Four upright posts guide a robot's lifting frame, and each also carries its upper end stop. Heights are from the top face of the 12.7 mm aluminium base plate.

The base has a round seat for each post, 25 mm in diameter and 5 mm deep, with an 11 mm through hole for an M10 screw from below. A linear ball bush, 25 mm bore and 59 mm long, runs on the post. Its upper face travels from 135 to 215 mm, where it must meet a 40 mm washer held on the post's end by an M10 screw.

In a hard stop in a bend the frame pushes sideways with up to 250 N on each post, at the bush's middle. Against the end stop it pulls each post upward with 4.5 kN. The lift works a few hundred times a day, indoors. Quantity: 800 a year.

Balls roll directly on the post, so it needs a hard, ground surface: 100Cr6 bar, induction hardened and ground. Only the skin is hardened, so the ends can still be tapped. The bush needs a shaft of 25 h6, which is 24.987 to 25.000 mm, so the post is ground to that and drawn at 24.994 mm. A post of 24.97 mm would enter its seat more easily, but it would be 0.017 mm too thin for the bush and leave the frame extra play. Instead, the base's designer is asked to have the seats bored to 25 H7, 25.000 to 25.021 mm, which lets every post in.

Its length follows from the stop. The washer must sit 215 mm above the base, and 5 mm stands in the seat, which makes 220 mm. With the bush at the top, 250 N acts 185 mm up and bends the post with 46 N·m. That is 46,000/1,495 mm³ = 31 MPa at the foot, where the thread weakens the section a little.

Both ends have the same M10 thread, in holes 22 mm deep, so the post can't be fitted the wrong way up. The 1 mm chamfers lead it into its seat and into the bush without harming the seals.

The model, in CadQuery:

```python
"""Guide post. Its lower end lies on z = 0, which is 5 mm below the base's top face; TOP_Z, DECK_Z and the heights made from them count from the floor."""

import cadquery as cq

DECK_T = 2.28
ARM_T = 12.7
TOP_Z = 328  # top of the chassis
DECK_Z = 495
LIFT_UP = 55
BASE_TOP = TOP_Z + ARM_T
FRAME_Z = DECK_Z - DECK_T - ARM_T
POST_D, POST_PLAY, POST_SEAT, POST_TAP = 25, 0.006, 5, 22  # ground to 25 h6, and drawn near the middle of that
BALL_BUSH_FLANGE_T = 8
BALL_BUSH_TOP = FRAME_Z + ARM_T + BALL_BUSH_FLANGE_T
POST_L = BALL_BUSH_TOP + LIFT_UP - BASE_TOP + POST_SEAT


post = (
    cq.Workplane("XY")
    .circle((POST_D - POST_PLAY) / 2)
    .extrude(POST_L)
    .edges("%CIRCLE")
    .chamfer(1)
    .faces("<Z")
    .workplane()
    .hole(10, POST_TAP)
    .faces(">Z")
    .workplane()
    .hole(10, POST_TAP)
)

result = post
```
